- Lower cross member of the panelled frame that closes one side of a desk pedestal. It ties two stiles together and holds the feet of a muntin and two loose panels.
- Datum: middle of the rail's top edge, on the show face.
- Stiles: their inner edges stand at 289 mm to either side. Each has a groove 10 deep and 8.2 wide, centred 12 mm behind the show face.
- Muntin: 50 wide, centred, with a tenon 30 x 8 and 9.5 long, also centred 12 mm back.
- Panels: one on each side of the muntin, with edges 8 thick that enter 10 mm. Each weighs under 1 kg.
- A scrolled apron is glued under the rail, 59 mm below the datum. Drawer runners pass 24 mm behind the show face.
- Heated room; the panels swell and shrink along the rail.
- 240 a year.

The rail has to join five neighbours in one plane, so I let one groove do most of the work. It is 10 mm deep and 8.2 mm wide and runs the full length of the top edge. It takes both panels, which can slide in it as they swell, and also the muntin's tenon, so no separate mortise is needed.

The piece is mahogany, 578 mm between shoulders, 59 high and 24 thick, which brings its back just to the runners. Tenons 8 mm thick and 9.5 long enter the stiles' grooves and leave 0.5 mm for glue at the bottom. The groove runs out through them, so they are 49 mm high.

It is routed from a planed strip. A 4 mm chamfer softens the edge in front of each panel. It is cut in two runs with rounded ends, so the cutter need not make a sharp inside corner.

The part in OpenSCAD (millimetres):

```openscad
// Bottom side rail.

$fn = 96;

DEPTH = 710;
POST_D = 46;
SPAN = DEPTH - 2 * POST_D;
FIT = 0.2;  // play across a tenon
END_GAP = 0.5;  // play beyond a tenon
TENON = 8;
FRAME_T = 24;
STILE_W = 20;
MUNTIN_W = 50;
STICKING = 4;
FRAME_Z = 175;
PANEL_Z = [234, 677];
LIP = (FRAME_T - TENON) / 2;
GROOVE = 10;
STILE_X = SPAN / 2 - STILE_W;
HANDS = [-1, 1];

RAIL_STICKING = [MUNTIN_W / 2 + 1, STILE_X - 1];

height = PANEL_Z[0] - FRAME_Z;
eps = 0.01;

module body() {
    translate([-STILE_X, -height, -FRAME_T])
        cube([2 * STILE_X, height, FRAME_T]);
}

module tenons() {
    length = 2 * (STILE_X + GROOVE - END_GAP);
    translate([-length / 2, -height, LIP - FRAME_T])
        cube([length, height, TENON]);
}

module groove() {
    translate([-SPAN, -GROOVE, LIP - FRAME_T - FIT / 2])
        cube([2 * SPAN, GROOVE + eps, TENON + FIT]);
}

// The chamfer round a panel, stopped in the corners.
module sticking() {
    width = 2 * STICKING + 2;
    for (k = HANDS)
        hull()
            for (x = RAIL_STICKING)
                translate([k * x, 1, -STICKING])
                    cylinder(
                        h = STICKING + eps,
                        r1 = width / 2 - STICKING,
                        r2 = width / 2 + eps
                    );
}

difference() {
    union() {
        body();
        tenons();
    }
    groove();
    sticking();
}
```
